- Gives a 0.4 kg robot its grip on desks and smooth floors. Fitted and changed by hand, without glue.
- Rim: 58 mm across, 8 wide, with a channel in its middle, 5 wide and 56 across at the bottom. Rim edges are rounded to 0.5.
- Rolling diameter on the rim: 69 to 72 mm.
- Inboard, the gearbox face is 9.5 mm from the rim's middle plane.
- Loads: 20 N radial when the robot is set down hard, and 0.08 N m of drive.
- Dry rooms, 10 to 35 °C.
- 2,000 a year.

Grip and stretch call for rubber. I mould it in natural rubber, which recovers well after being pulled over a rim.

The bore is 56.8, so on the 58 rim it is stretched by 2% and holds itself. A tongue inside, 4.6 wide and 1 deep, lies in the rim's channel and stops the tyre from creeping sideways. Its tip is 54.8 across, so fitting it over the rim takes a stretch of under 6%, easy by hand.

The outside is moulded at 70 and grows by up to about 1 mm on the rim, which stays inside 72. The width is 8, flush with the rim.

The tread has 32 shallow round grooves across it, 0.9 deep, which leave lugs about 2.7 wide at the top. At least 5.7 of rubber remains under them to cushion a knock. The outer edges have a 0.6 chamfer. The grooves run straight through from side to side, so the mould opens along the axle without slides.

CAD program (CadQuery, mm):

```python
"""Tyre. As moulded, before it is stretched on."""

import cadquery as cq

TYRE_D, TYRE_W, TYRE_EDGE = 70, 8, 0.6
LUGS, GROOVE_R, GROOVE_DEPTH = 32, 3, 0.9
RIM_D = 58
TYRE_STRETCH = 1.2  # the tyre is moulded 2% under its seat
CHANNEL_D = 56
TONGUE_W = 4.6

side, bore, tongue, flank = TYRE_W / 2, (RIM_D - TYRE_STRETCH) / 2, (CHANNEL_D - TYRE_STRETCH) / 2, TONGUE_W / 2
tread = TYRE_D / 2

part = (
    cq.Workplane("XZ")
    .polyline([
        (bore, -side), (tread - TYRE_EDGE, -side), (tread, -side + TYRE_EDGE),
        (tread, side - TYRE_EDGE), (tread - TYRE_EDGE, side), (bore, side),
        (bore, flank), (tongue, flank), (tongue, -flank), (bore, -flank),
    ])
    .close()
    .revolve(360, (0, 0), (0, 1))
)
grooves = (
    cq.Workplane("XY")
    .polarArray(tread - GROOVE_DEPTH + GROOVE_R, 180 / LUGS, 360, LUGS)
    .circle(GROOVE_R)
    .extrude(side, both=True)
)

result = part.cut(grooves)
```
